Holds one wheel of a track trolley, with its drive, and folds down 90° for transport. x runs outward from the fold axis, z up.

- Hinge: two hollow M16 x 1 pins on the axis, 13 mm screwed in, between bush flanges 88.2 mm apart.
- Outer face at x 71: a plate with a 50 mm spigot, 3 mm long, and four M4 screws on a 60 mm circle.
- Drive: 43 mm in diameter, ending 93 mm behind that face. Its 13 mm socket reaches 28.5 mm sideways on the fold axis, on either side, and enters with it.
- Beam: top at z 25.5, end at x −55. It takes the wheel load through a 5 mm pad with M4 screws at x −112 and −128.
- Swing clears a wall at x −45.
- Cone-pointed lock at x 31, open and folded; 8 mm stop pin at z 20.
- Load: 300 N up at x 166.
- 80 a year, outdoors.

One block has to be motor housing, hinge and lever at once, so I mill it from a 6061 billet and paint it. Body and tongue in one piece leave no joint that could shift.

The drive's room is a 48 mm bore, 94 mm deep, cut from the outer face. A 20 mm slot across it, 84 mm deep, lets the socket slide in on either side as far as the fold axis. That leaves 12.5 mm of wall for the pins' threads.

The body is 88 mm wide. Its back ends at x −30 and its belly at z −30.5, so the rear corner swings at 42.8 mm and clears the wall by 2 mm. The belly's edges have 18 mm chamfers.

The tongue is 45 x 12 mm and runs to x −140, with 20 mm radii at its root. The pad takes 300 × 166 / 120 = 415 N. At 90 mm from the root that gives 35 MPa.

Two countersunk 6 mm holes on each side, 90° apart, take the lock.

The part in CadQuery (millimetres):

```python
"""Carrier. Holds the drive and the hub; its tongue carries the wheel load onto the beam. The motor's socket slides in along a way beside it, up to the fold axis."""

import math
import cadquery as cq

SIDES = (-1, 1)
PITCH = {3: 0.5, 4: 0.7, 5: 0.8, 6: 1, 8: 1.25, 12: 1, 16: 1}  # M12 and M16 are fine threads
PIN_PRESS = 0.03
CARRIER_FACE, CARRIER_BACK, CARRIER_WIDTH, CARRIER_TOP, CARRIER_BELLY = 71, -30, 88, 42.5, -30.5
CARRIER_CORNER, CARRIER_WAIST, BELLY_CHAMFER, TOP_CHAMFER = 10, -12, 18, 1.5
TONGUE_END, TONGUE_WIDTH, TONGUE = -140, 45, 12
MOTOR_ROOM, MOTOR_ROOM_DEPTH, PLATE_SEAT = 48, 94, 50
LEAD_WAY, LEAD_WAY_Y, LEAD_WAY_DEPTH = 20, 21.5, 84
PAD_X = -120
PAD_PITCH = 16
FOLD_STOP, FOLD_STOP_RADIUS, FOLD_STOP_DEPTH = 8, 20, 12
LOCK_RADIUS = 31
LOCK_HOLE = 6
LOCK_SINK = 7
PIN_THREAD = 16
PLATE_SPIGOT = 3
HUB_CIRCLE = 60


def bolt_circle(diameter, count=4, start=45):
    turns = [math.radians(start + 360 * k / count) for k in range(count)]
    return [(diameter / 2 * math.cos(turn), diameter / 2 * math.sin(turn)) for turn in turns]


def pilot(kind, d, depth, blind):
    """Diameter and depth of the drill that opens a hole."""
    if kind == "tap":
        return round(d - PITCH[d] + 0.01, 1), depth + blind * 1.6 * PITCH[d]
    if kind == "ream":
        return round(20 * (d - 0.1)) / 20, depth + blind * 0.6
    return d, depth


def bores(kind, d, depth, along, points, blind=False, sink=0):
    """The room of holes that are drilled, reamed or tapped from each point; sink is a countersink's diameter."""
    radius, (core, reach) = d / 2, pilot(kind, d, depth, blind)
    wall = [(sink / 2, 0), (radius, sink / 2 - radius)] if sink else [(radius, 0)]
    step = [(core / 2, depth), (core / 2, reach)] if reach > depth else []
    room = (
        cq.Workplane("XZ")
        .polyline([(0, 0), *wall, (radius, depth), *step, (0, reach + blind * 0.3 * core)])
        .close()
        .revolve(360, (0, 0), (0, 1))
        .val()
    )
    return cq.Compound.makeCompound(
        [room.moved(cq.Location(cq.Plane(origin=point, normal=along))) for point in points]
    )


TONGUE_UNDER = CARRIER_TOP - TONGUE
CARRIER_HALF = [(CARRIER_FACE, CARRIER_WIDTH / 2 - CARRIER_CORNER), (CARRIER_FACE - CARRIER_CORNER, CARRIER_WIDTH / 2), (CARRIER_WAIST, CARRIER_WIDTH / 2)]


def plan(tail):
    half = CARRIER_HALF + tail
    return half + [(x, -y) for x, y in half[::-1]]


body = (
    cq.Workplane("XY", origin=(0, 0, CARRIER_BELLY))
    .polyline(plan([(CARRIER_BACK, TONGUE_WIDTH / 2 - 1)]))
    .close()
    .extrude(TONGUE_UNDER - CARRIER_BELLY)
)
tongue = (
    cq.Workplane("XY", origin=(0, 0, TONGUE_UNDER))
    .polyline(plan([(CARRIER_BACK, TONGUE_WIDTH / 2), (TONGUE_END, TONGUE_WIDTH / 2)]))
    .close()
    .extrude(TONGUE)
    .edges("|Z and <X")
    .fillet(4)
    .edges("|Z")
    .filter(lambda e: abs(e.Center().x - CARRIER_BACK) < 0.01)
    .fillet(20)
    .faces(">Z")
    .edges()
    .chamfer(TOP_CHAMFER)
)
carrier = body.union(tongue)

for side in SIDES:
    edge = side * CARRIER_WIDTH / 2
    wedge = (
        cq.Workplane("YZ")
        .polyline([(edge, CARRIER_BELLY), (edge - side * BELLY_CHAMFER, CARRIER_BELLY), (edge, CARRIER_BELLY + BELLY_CHAMFER)])
        .close()
        .extrude(CARRIER_FACE, both=True)
    )
    carrier = carrier.cut(wedge)

face = cq.Workplane("YZ", origin=(CARRIER_FACE, 0, 0))
carrier = carrier.cut(face.circle(MOTOR_ROOM / 2).extrude(-MOTOR_ROOM_DEPTH))
carrier = carrier.cut(face.slot2D(2 * LEAD_WAY_Y + LEAD_WAY, LEAD_WAY).extrude(-LEAD_WAY_DEPTH))

carrier = (
    carrier
    .cut(bores("drill", PLATE_SEAT, PLATE_SPIGOT + 1, (-1, 0, 0), [(CARRIER_FACE, 0, 0)], sink=PLATE_SEAT + 1))
    .cut(bores("tap", 4, 11, (-1, 0, 0), [(CARRIER_FACE, y, z) for y, z in bolt_circle(HUB_CIRCLE)], blind=True))
    .cut(bores("tap", 4, 7, (0, 0, 1), [(PAD_X + side * PAD_PITCH / 2, 0, TONGUE_UNDER) for side in SIDES], blind=True))
)
for side in SIDES:
    y, inward = side * CARRIER_WIDTH / 2, (0, -side, 0)
    carrier = (
        carrier
        .cut(bores("tap", PIN_THREAD, 21, inward, [(0, y, 0)]))
        .cut(bores("ream", LOCK_HOLE, 8, inward, [(LOCK_RADIUS, y, 0), (0, y, LOCK_RADIUS)], blind=True, sink=LOCK_SINK))
        .cut(bores("ream", FOLD_STOP - PIN_PRESS, FOLD_STOP_DEPTH, inward, [(0, y, FOLD_STOP_RADIUS)], blind=True, sink=FOLD_STOP + 0.6))
    )

result = carrier
```
